The two folding blades of a drone's rotor turn on upright pivots, and this part holds the pivots' upper ends against the pull of the spinning blades. From the rotor's axis, the M5 pivot screws, which come down through this part into 8 mm sleeves, stand 39 mm out on both sides and the hub's two posts, each 9 x 16 mm with an M4 thread, stand 20.5 mm out in the same line, the tops of sleeves and posts level; 16 mm plastic washers round the pivots bear against its underside. At 4,300 rpm each upper end is drawn outward with 1.9 kN, the rotor works in rain and spray, and 4,000 are needed a year.

The two pulls are equal and opposite, so the shortest answer is a flat tie from pivot to pivot. I cut it from 3 mm 6061-T6 as a 98 x 20 mm slot shape. The 20 mm width covers the 16 mm washers with 2 mm all round, so they bear on a full face.

Two 10 x 12 mm windows near the middle take out about 2 g. They leave two 4 mm strips on each side of centre, the weakest section: 1,900 / 24 = 79 MPa if the posts take none of the pull. The alloy yields near 276 MPa.

The pivot holes are drilled to 5.2 mm after laser cutting, because their fit and spacing keep the blades balanced. The post holes are 4.5 mm, loose enough not to fight them. Tumbling breaks the edges, and anodising keeps off the spray.

The part in build123d (millimetres):

```python
"""Hub strap."""

from build123d import *

CLEAR = {3: 3.4, 4: 4.5, 5: 5.5}  # clearance holes
HUB_W = 20
PIVOT_X = 39
POST_X = 20.5
PIVOT_BORE = 5.2
STRAP_T = 3
CUT = Mode.SUBTRACT


def holes(places, d, z0, z1):
    add([Solid.make_cylinder(d / 2, abs(z1 - z0), Plane((x, y, min(z0, z1)))) for x, y in places], mode=CUT)


PIVOTS, POSTS = [(s * PIVOT_X, 0) for s in (1, -1)], [(s * POST_X, 0) for s in (1, -1)]

with BuildPart() as strap:
    with BuildSketch():
        SlotCenterToCenter(2 * PIVOT_X, HUB_W)
        with GridLocations(18, 0, 2, 1):
            RectangleRounded(10, 12, 3, mode=CUT)
    extrude(amount=STRAP_T)
    holes(PIVOTS, PIVOT_BORE, 0, STRAP_T)
    holes(POSTS, CLEAR[4], 0, STRAP_T)

result = strap.part
```
